A pellet stove blows up to 270 m³ of room air an hour over a pinned heat exchanger and out at the front, and this part guides that air between two firebox walls 550 mm apart. From the firebox's rear face at the height of two M5 fixings (250 mm left, 240 mm right), the pin tips lie on a 45 degree plane that rises forward from 111 mm up, the hopper lies 16.6 mm beyond them, the blower's 90 x 44 mm outlet points up 150 mm left, 43 mm back and 12 mm up, its two 4.2 mm tapping screws 82 mm to each side of its centre and 4 mm forward of it, and the front slots are 287 to 322 mm up and about 300 mm forward. Each wall has three 4.8 mm holes for 4.2 mm tapping screws: 184.3 mm forward and 318.6 mm up, 64.1 mm forward and 198.4 mm up, and 52.6 mm back and 81.7 mm up. A 63.5 x 44.5 mm fuel chute crosses that plane squarely on the centreline, 130 mm up, with a collar 87.5 x 68.5 mm; 2,000 are needed a year.

The duct has to follow the exchanger closely, or the air passes over the pins instead of among them. I fold it from 1.21 mm galvanised sheet, which needs no paint in warm air.

Its sloping wall runs 4.6 mm off the pin tips, leaving the rest of the gap free below the hopper. At the bottom it turns down and forward into a floor that takes the blower, then into a 22 mm flange for the two M5 bolts. At the top it runs level to just short of the front slots.

Flanges 20 mm high along both sides of the slope take three screws each through the firebox walls. The level and upright walls are 3.5 mm short at each side, to drop in between the walls. The flanges measure 547.9 mm across, which leaves 1 mm of play at each side: at the gap's full 549.9 mm, a jacket folded slightly wide would jam. The screws then draw the flanges out to the walls. The chute's hole is 91.5 x 72.5 mm, 2 mm clear of the collar all round.

The model, in CadQuery:

```python
"""Jacket. X runs to the right, Y backward and Z up, from an origin low in the stove;
the firebox's rear face is at y = 91.35, and the two M5 fixings are at z = 387."""

from math import radians, tan
import cadquery as cq

G18 = 1.21
G11 = 3.04
P6 = 6.35
CLEAR = {3: 3.4, 4: 4.5, 5: 5.5, 6: 6.6, 8: 9}
TAPPING_PILOT = 3.2
BOX_X = 278
BOX_BACK = 85
IN_X = BOX_X - G11
JACKET_X = IN_X - 1  # half width over the flanges, with play to drop in between the walls
OUT_BACK = BOX_BACK + P6
ROOM_FAN_X, ROOM_FAN_Y, ROOM_FAN_MOUTH = -150, 134, (90, 44)
SLOPE = cq.Plane(origin=(0, 40, 485), xDir=(1, 0, 0), normal=(0, 1, 1))
JACKET_W, JACKET_ROOF, JACKET_FLOOR, JACKET_FRONT, JACKET_BACK = 50, 728, 400, -196, 170
CHUTE = (63.5, 44.45)
CHUTE_R = 3
CHUTE_ROPE = 12
BOTH = (-1, 1)


def on_slope(u, w):
    """y and z of a point on the slope."""
    return SLOPE.toWorldCoords((0, u, w)).toTuple()[1:]


def to_z(w, z):
    """Where the slope's level w reaches a height."""
    return sum(on_slope(0, w)) - z, z


def to_y(w, y):
    """Where the slope's level w reaches a depth."""
    return y, sum(on_slope(0, w)) - y


ROOM_FAN = (ROOM_FAN_X, ROOM_FAN_Y, JACKET_FLOOR - G18)
JACKET_SCREWS = [on_slope(u, JACKET_W + 12) for u in (-250, -80, 85)]
JACKET_BOLTS = [(x, JACKET_FLOOR - 13) for x in (-250, 240)]
ROOM_FAN_SCREWS = [(i * 82, -4) for i in BOTH]


def along_x(points):
    """Picks the edges that run through points in y and z."""
    return lambda e: any((e.Center() - cq.Vector(0, *p)).Length < 0.01 for p in points)


def trough(half, radius):
    """A block with its two long lower edges rounded."""
    return (
        cq.Workplane("XY")
        .box(2 * half, 390, 20, centered=(True, False, False))
        .edges("|Y and <Z")
        .fillet(radius)
    )


def round_chute(out):
    return (
        cq.Sketch()
        .rect(CHUTE[0] + 2 * out, CHUTE[1] + 2 * out)
        .vertices()
        .fillet(CHUTE_R + out)
    )


brow, knee = to_z(JACKET_W, JACKET_ROOF), to_y(JACKET_W, JACKET_BACK)

# The two faces of the sheet, from the front of the roof to the lip under the floor
lower = [
    (JACKET_FRONT, JACKET_ROOF),
    brow,
    knee,
    (JACKET_BACK, JACKET_FLOOR),
    (OUT_BACK, JACKET_FLOOR),
    (OUT_BACK, JACKET_FLOOR - 22),
]
upper = [
    (JACKET_FRONT, JACKET_ROOF + G18),
    to_z(JACKET_W + G18, JACKET_ROOF + G18),
    to_y(JACKET_W + G18, JACKET_BACK + G18),
    (JACKET_BACK + G18, JACKET_FLOOR - G18),
    (OUT_BACK + G18, JACKET_FLOOR - G18),
    (OUT_BACK + G18, JACKET_FLOOR - 22),
]
strip = (
    cq.Workplane("YZ")
    .polyline(lower + upper[::-1])
    .close()
    .extrude(JACKET_X - 2.5, both=True)
    .edges("|X")
    .filter(along_x([*lower[1:4], upper[4]]))
    .fillet(G18)
    .edges("|X")
    .filter(along_x([*upper[1:4], lower[4]]))
    .fillet(2 * G18)
)

# The sloping wall between its bends, and its side flanges, in the slope's frame
setback = G18 * tan(radians(45 / 2))
top = SLOPE.toLocalCoords(cq.Vector(0, *brow)).y + setback
bottom = SLOPE.toLocalCoords(cq.Vector(0, *knee)).y - setback
sides = (
    trough(JACKET_X, 2 * G18)
    .cut(trough(JACKET_X - G18, G18).translate((0, 0, G18)))
    .translate((0, -275, JACKET_W))
)
slope = (
    cq.Workplane("XY")
    .box(2 * (JACKET_X - 2 * G18), bottom - top, G18, centered=(True, False, False))
    .translate((0, top, JACKET_W))
    .union(sides)
)
jacket = strip.union(cq.Workplane(obj=slope.val().moved(cq.Location(SLOPE))))

# Openings for the chute and the room fan
jacket = jacket.cut(
    cq.Workplane(SLOPE)
    .workplane(offset=JACKET_W)
    .placeSketch(round_chute(CHUTE_ROPE + 2))
    .extrude(G18)
)
jacket = jacket.cut(cq.Workplane("XY", origin=ROOM_FAN).box(*ROOM_FAN_MOUTH, 6))

# Screw and bolt holes
jacket = jacket.cut(
    cq.Workplane("YZ")
    .pushPoints(JACKET_SCREWS)
    .circle(TAPPING_PILOT / 2)
    .extrude(BOX_X, both=True)
)
jacket = jacket.cut(
    cq.Workplane("XY", origin=ROOM_FAN)
    .workplane(offset=-2)
    .pushPoints(ROOM_FAN_SCREWS)
    .circle(TAPPING_PILOT / 2)
    .extrude(6)
)
jacket = jacket.cut(
    cq.Workplane("XZ", origin=(0, OUT_BACK + G18, 0))
    .pushPoints(JACKET_BOLTS)
    .circle(CLEAR[5] / 2)
    .extrude(3)
)

result = jacket
```
